- One of two fingers of a robot's gripper. Each carries a round tip that presses outward inside a port of a valve body.
- Datum: the gripper's middle, and the jaw's flat face, with the finger below it.
- The jaw's face is 12 mm wide and runs from 6 to 30 mm out, with M4 threads at 12 and 22 mm. It moves 3 mm inward and 2 mm outward.
- The tip stands square to the jaw's face, its axis 35.5 mm out. It has a spigot 13 mm across and 2 mm high with an M4 thread, and a rubber sleeve 16 mm across and 12 mm long.
- The gripper's body is 4 mm above the jaw's face. The jaws run in a slot along its middle, 12.1 mm wide at the mouth and open at both ends.
- The jaw pushes with 120 N. Valve bodies weigh up to 1.5 kg and may touch the finger's underside.
- 3,000 a year.

A plain bar does this job: 37.5 mm long, 20 mm wide and 12 mm thick. It ends flush with the sleeve, 43.5 mm out.

The thickness follows from the tip's fixing. The tip's spigot takes 2 mm from below, the sunk screw head 4.5 mm from above, and 5.5 mm of metal stays between them. A head left on top would be 4 mm high. At 7 mm across it would pass under the mouth of the jaws' slot without touching the gripper's body, but outside the body it would stand proud, where a hose or a sleeve could catch on it. The two jaw screws are sunk 4 mm from below, so the valve body meets a flat face.

The push acts in the sleeve's middle, 12 mm below the bar's own middle: 120 × 12 = 1,440 N mm. Even the 5.5 mm web alone would see under 20 MPa.

6061 bar is light at the end of the arm. All holes run straight through two opposite faces, so two set-ups on the mill finish it. Then it is tumbled.

The model, in CadQuery:

```python
"""Finger."""

import cadquery as cq

CLEAR = {3: 3.4, 4: 4.5, 5: 5.5, 6: 6.6, 8: 8.5, 12: 14}
HEAD = {3: 5.5, 4: 7, 5: 8.5, 6: 10, 8: 13}
DISC_T = 8
JAW_AT = 6
JAW_BOLTS = (12, 22)
WORK_BORE, WORK_PITCH = 30, 57  # the two ports of the valve body, which the tips grip from inside
PAD_R = 8
PAD_T = 1.5
TIP_SPIGOT = 2
TIP_GRIP = 5.5
TIP_AT = (WORK_PITCH + WORK_BORE) / 2 - PAD_R
FINGER_L, FINGER_W, FINGER_T = TIP_AT + PAD_R - JAW_AT, 20, 12

finger = cq.Workplane("XY", origin=(JAW_AT, 0, -FINGER_T)).box(
    FINGER_L, FINGER_W, FINGER_T, centered=(False, True, False)
)

# finger screws and their heads
finger = (
    finger.faces("<Z")
    .workplane(origin=(0, 0, 0))
    .pushPoints([(x, 0) for x in JAW_BOLTS])
    .cboreHole(CLEAR[4], HEAD[4] + 1, FINGER_T - DISC_T)
)

# tip screw and its head
finger = (
    finger.faces(">Z")
    .workplane(origin=(TIP_AT, 0, 0))
    .cboreHole(CLEAR[4], HEAD[4] + 1, FINGER_T - TIP_SPIGOT - TIP_GRIP)
)

# pilot of the tip
finger = (
    finger.faces("<Z")
    .workplane(origin=(TIP_AT, 0, 0))
    .circle(PAD_R - PAD_T)
    .cutBlind(-TIP_SPIGOT)
)

result = finger
```
